- A finger hooks behind this piece to open a mirrored cabinet door without touching the glass.
- It sits in the lower edge of a 16 mm MDF door, in a bore 4 mm across and 15 deep at mid-thickness.
- Datum: the door's lower edge. A shelf lies 126 below it, and mugs 100 tall must slide in underneath.
- Load: 30 N forward, at worst on the tip.
- Wet, soapy hands and steam; it should match bright chrome fittings.
- It must not work loose or turn in use, and goes in without glue or screws.
- 20,000 a year, two per cabinet.

A round pin can be turned complete from bar, so I choose free-cutting brass, which machines fast and takes chrome well.

The visible part is 6 across and 12 long. That is enough for a fingertip and uses less than half of the 26 mm free above the mugs.

The shank is turned to 4.1 and 14 long. A knurl raises it to 4.3, so it bites into the 4 mm bore and resists turning. The bore is 1 mm deeper than the shank, which lets the shoulder seat on the door's edge. That shoulder is nearly 1 mm wide all round and takes the pressing force.

At the shank's root, 30 N on the tip gives 30 x 12 / 6.8 = 53 MPa, which brass carries easily. Both ends have 0.5 mm chamfers: one leads the shank into the board, the other spares the finger.

The model, in FreeCAD:

```python
"""Pull."""

import FreeCAD as App
import Part
from FreeCAD import Vector

PULL_D = 6
PULL_L = 12
PULL_CHAMFER = 0.5
PULL_SHANK = 4.1
PULL_SHANK_L = 14

shank = Part.makeCylinder(PULL_SHANK / 2, PULL_SHANK_L)

pull = Part.makeCylinder(PULL_D / 2, PULL_L, Vector(0, 0, -PULL_L)).fuse(shank)

end_edges = [
    e
    for e in pull.Edges
    if abs(e.CenterOfMass.z + PULL_L) < 1e-4
    or abs(e.CenterOfMass.z - PULL_SHANK_L) < 1e-4
]
result = pull.makeChamfer(PULL_CHAMFER, end_edges)

Part.show(result)
```
